A short shaft carries a robot's twist drive, 15 N m and 37 at peak at up to 2,080 rpm, from a gear wheel to a long shaft, inside a hollow shaft that turns at its own speed. From the wheel-side face of the first bearing, 17 x 35 x 10, a seal of 20 mm bore lies at 12 to 19 mm, a 17 x 26 x 5 bearing at 224 to 229, a 2 mm spacer and a circlip next, and a 46 mm splined coupling from 234, in which the long shaft butts at 257; the bore between the seal and the second bearing is 24 mm. On the other side the wheel has a 17 mm press bore to −19 and a 19-tooth spline of module 0.8 to −39, where an end washer bears. Yearly need: 400.

Torque at the thinnest place sizes this shaft. The hob's run-out necks beside the splines are 13.1 mm across, and 37 N m gives 84 MPa of shear there. C45 bright bar carries that without heat treatment right through.

I turn it, hob a 19-tooth spline at each end and grind the bearing journals to 17.012 mm, a light press fit. Only the seal's track is induction hardened, since only the lip wears it.

Between the seal and the second bearing the body is 22 mm, 1 mm clear of the hollow shaft all round. The seal track's shoulder at 10 mm takes the first bearing, against which the wheel is drawn.

The wheel end stops at −38.5 mm, half a millimetre short of the washer's seat. The M5 end screw therefore clamps the wheel and not the shaft.

CAD program (CadQuery, mm):

```python
"""Twist shaft, along z. The brief's zero, the wheel-side face of the first bearing, is at z = 228 here; the long shaft lies toward +z."""

import math
import cadquery as cq


class Bolts:
    """Cap screws M d x length. The heads bear at z = seat; the thread begins grip beyond it, toward +z."""

    def __init__(self, d, length, seat, grip):
        self.d, self.length, self.seat, self.grip = d, length, seat, grip


class Spline:
    """An involute spline from z to z, whose tips pass through a bearing of this journal. The hob runs out in a neck on the side way."""

    def __init__(self, journal, low, high, way=1):
        self.journal, self.low, self.high, self.way = journal, low, high, way


class Clip:
    """A DIN 471 circlip for this seat, and its groove, which begins at z and runs the given way; lug is the ring's greatest radial width."""

    def __init__(self, seat, groove, thick, lug, z, way):
        self.seat, self.groove, self.thick, self.lug, self.z, self.way = seat, groove, thick, lug, z, way


class Spindle:
    """How a shaft runs, from its gear to its spline: an open bearing from start, a lip seal that ends the grease bath, and a sealed bearing up to end, with a spacer and a circlip."""

    def __init__(self, bearing, seal, tail, start, end):
        self.bearing, self.seal, self.tail, self.start, self.end = bearing, seal, tail, start, end

    @property
    def way(self):
        return 1 if self.end > self.start else -1


def polar(r, angle):
    return r * math.cos(math.radians(angle)), r * math.sin(math.radians(angle))


def spline_teeth(journal):
    return math.ceil(journal / SPLINE_MODULE) - 3


def spline_r(journal, modules):
    """The radius so many modules above a spline's pitch circle."""
    return round(SPLINE_MODULE * (spline_teeth(journal) / 2 + modules), 2)


def spline_end(spline):
    """The outline of a shaft from the far side of the neck to its end, with the lead-in; the neck is grooved afterwards."""
    tip, (end, start) = spline_r(spline.journal, TIP), (spline.low, spline.high)[::spline.way]
    return [(tip, start + spline.way * RUN_OUT), (tip, end + spline.way * SPLINE_LEAD), (tip - SPLINE_LEAD, end)]


def tail_clip(spindle):
    return Clip(spindle.tail[0], *CIRCLIPS[spindle.tail[0]], spindle.end + spindle.way * SPACER_T, spindle.way)


def tail_spline(spindle):
    clip = tail_clip(spindle)
    start = clip.z + clip.way * (math.ceil(clip.thick) + CLIP_LAND[clip.seat] + RUN_OUT)
    return Spline(clip.seat, *sorted((start, start + clip.way * SPLINE_L)), -clip.way)


def journals(spindle):
    """The outline of a shaft from its open bearing to the end of its spline."""
    r, way, end = spindle.tail[0] / 2, spindle.way, spline_end(tail_spline(spindle))
    near, far = spindle.start + way * (spindle.bearing[2] + 1), spindle.end - way * (spindle.tail[2] + 1)
    return [(r + FIT, spindle.start), (r + FIT, near), (r - RELIEF, near), (r - RELIEF, far), (r + FIT, far), (r + FIT, end[0][1] - way * LEAD), *end]


PITCH = {5: 0.8}
TAP_DRILL = {5: 4.2}
SPLINE_MODULE, SPLINE_L, SPLINE_PLAY, SPLINE_LEAD, RUN_OUT = 0.8, 14, 0.03, 1, 9  # 20 degree splines as JIS D 2001, but hobbed to a gear's depth
TIP = 1
ROOT = -1.25
LEAD = 0.8
FIT = 0.006  # on the radius: the grip of a bearing ring that turns against its load (on 17 mm the upper limit of k6), and the play of one that floats (H6)
RELIEF = 0.04  # off the radius of a journal between its two bearings
B6003, B6803, B6808, B6908 = (17, 35, 10), (17, 26, 5), (40, 52, 7), (40, 62, 12)
B6813 = (65, 85, 10)
CIRCLIPS = {17: (16.2, 1, 3.8), 40: (37.5, 1.75, 6), 65: (62, 2.5, 7.8)}  # DIN 471: groove, thickness and lug by shaft
CLIP_LAND = {17: 2, 40: 4, 65: 5}  # beyond the groove
SPACER_T = 2
ROLL_SPINDLE = Spindle(B6813, (65, 80, 8), B6813, 287, 393)
BEND_SPINDLE = Spindle(B6908, (40, 55, 7), B6808, 242, tail_spline(ROLL_SPINDLE).high)
TWIST_SPINDLE = Spindle(B6003, (20, 30, 7), B6803, 228, tail_spline(BEND_SPINDLE).high)
TWIST_WHEEL_STUB = Spline(17, 189.5, 202)
TWIST_WHEEL_BOLT = Bolts(5, 12, TWIST_WHEEL_STUB.low - 2, 2)
TWIST_SHAFT = [(0, TWIST_WHEEL_STUB.low), *spline_end(TWIST_WHEEL_STUB)[::-1], (8.5 + FIT, 211.5), (8.5 + FIT, 238), (9.6, 238), (10 - RELIEF, 239.5), (10 - RELIEF, 250), (11, 252),
               (11, TWIST_SPINDLE.end - B6803[2] - 1), *journals(TWIST_SPINDLE)[4:], (0, tail_spline(TWIST_SPINDLE).high)]


def oblong(u0, u1, v0, v1):
    return [(u0, v0), (u1, v0), (u1, v1), (u0, v1)]


def turned(profile):
    """Revolves (r, z) corners about the z axis."""
    return cq.Workplane("XZ").polyline(profile).close().revolve(360, (0, 0), (0, 1))


def point_of(d):
    """Length of a 140 degree drill point."""
    return d / 2 * math.tan(math.radians(20))


def thread_depth(bolts):
    return bolts.length + 2 * PITCH[bolts.d]


def drill_depth(bolts):
    return thread_depth(bolts) + 2 * PITCH[bolts.d]


def thread_outline(bolts):
    """A tapped hole: the thread at its major diameter, then the tap drill and its point."""
    r, core = bolts.d / 2, TAP_DRILL[bolts.d] / 2
    mouth, end, floor = bolts.seat + bolts.grip, bolts.seat + thread_depth(bolts), bolts.seat + drill_depth(bolts)
    return [(0, floor + point_of(2 * core)), (core, floor), (core, end), (r, end), (r, mouth), (0, mouth)]


def half_tooth(module, teeth, r, backlash):
    """Half the angle that a 20 degree involute tooth spans at radius r."""
    base = module * teeth / 2 * math.cos(math.radians(20))
    roll = math.acos(min(base / r, 1))
    return math.degrees((math.pi / 2 - backlash / module) / teeth + math.tan(math.radians(20)) - math.radians(20) - math.tan(roll) + roll)


def tooth_gaps(spline):
    """All that the hob takes away around the teeth, from end to end of the spline."""
    teeth = spline_teeth(spline.journal)
    pitch = SPLINE_MODULE * teeth / 2
    root, tip = pitch + ROOT * SPLINE_MODULE, pitch + TIP * SPLINE_MODULE
    start = max(root, pitch * math.cos(math.radians(20)))
    flank = [(r, half_tooth(SPLINE_MODULE, teeth, r, SPLINE_PLAY)) for r in (start, (start + tip) / 2, tip)]
    foot = flank[0][1]
    gaps = cq.Workplane("XY", origin=(0, 0, spline.low)).circle(tip + 2).moveTo(*polar(root, -foot))
    for k in range(teeth):
        middle, following = 360 * k / teeth, 360 * (k + 1) / teeth
        rising = [polar(r, middle - half) for r, half in flank]
        falling = [polar(r, middle + half) for r, half in flank[::-1]]
        if start > root:
            gaps = gaps.lineTo(*rising[0])
        gaps = gaps.threePointArc(rising[1], rising[2]).threePointArc(polar(tip, middle), falling[0]).threePointArc(falling[1], falling[2])
        if start > root:
            gaps = gaps.lineTo(*polar(root, middle + foot))
        gaps = gaps.threePointArc(polar(root, (middle + following) / 2), polar(root, following - foot))
    return gaps.close().extrude(spline.high - spline.low)


def neck(spline):
    """The groove beside a spline: diameter, from, to."""
    start = spline.high if spline.way > 0 else spline.low - RUN_OUT
    return 2 * spline_r(spline.journal, ROOT) - 0.1, start, start + RUN_OUT


def clip_groove(clip):
    return clip.groove, *sorted((clip.z, clip.z + clip.way * (clip.thick + 0.1)))


piece = turned(TWIST_SHAFT)

for spline in (TWIST_WHEEL_STUB, tail_spline(TWIST_SPINDLE)):
    d, z0, z1 = neck(spline)
    piece = piece.cut(turned(oblong(d / 2, spline.journal, z0, z1))).cut(tooth_gaps(spline))

clip = tail_clip(TWIST_SPINDLE)
d, z0, z1 = clip_groove(clip)
piece = piece.cut(turned(oblong(d / 2, clip.seat - d / 2, z0, z1)))

piece = piece.cut(turned(thread_outline(TWIST_WHEEL_BOLT)))

result = piece
```
